Grease has to reach a turntable's main bearing from outside, across a cavity in which a gear wheel turns.

Distances run inward from the housing's side face:
- An 8.1 mm hole passes through the side wall, 0 to 14 mm, and on the same line through the bearing's hub, 70 to 86 mm
- The bearing's outer ring begins at 86 mm; its grease groove is 3.5 mm wide, and its middle lies 1 mm beside the hole's axis
- The wheel's face turns 5.5 mm from that axis
- A standard M6 grease nipple with 5.5 mm of thread screws into the outer end, flush with the side
- Grease gun pressure; no leak into the cavity
- 120 a year

The hole and the nipple leave little to choose, so I look for a tube that suits both. Drawn brass tube of 8 x 5 mm does. It slides into the 8.1 mm hole with room for retaining compound, which seals it in both walls, and its 5 mm bore is already the tapping size for M6. Making it is one saw cut and one thread, 8 mm deep, with 1 mm of wall left outside the thread.

The length is 84 mm. The inner end stops 2 mm short of the bearing, and that space lets grease spread sideways into the groove, which doesn't lie quite in line. It still leaves 14 mm of pipe held in the hub. Between the walls the tube runs free for 56 mm, with 1.5 mm to the turning wheel.

The part in CadQuery (millimetres):

```python
"""Grease pipe. Its outer end lies on z = 0, flush with the housing's side."""

import cadquery as cq

MAIN_D = 180
PIPE_D = 8
PIPE_BORE = 5
PIPE_GAP = 2
NIPPLE_D = 6
HALF_WIDTH = 176
MOUTH = 0.3  # lead-in of tapped and reamed holes

PIPE_L = HALF_WIDTH - MAIN_D / 2 - PIPE_GAP
NIPPLE_DEPTH = 8

pipe = (
    cq.Workplane("XY")
    .circle(PIPE_D / 2)
    .circle(PIPE_BORE / 2)
    .extrude(-PIPE_L)
    .faces(">Z")
    .workplane(origin=(0, 0, 0))
    .hole(NIPPLE_D, NIPPLE_DEPTH)
    .faces(">Z")
    .edges(cq.selectors.RadiusNthSelector(0))
    .chamfer(MOUTH)
)

result = pipe
```
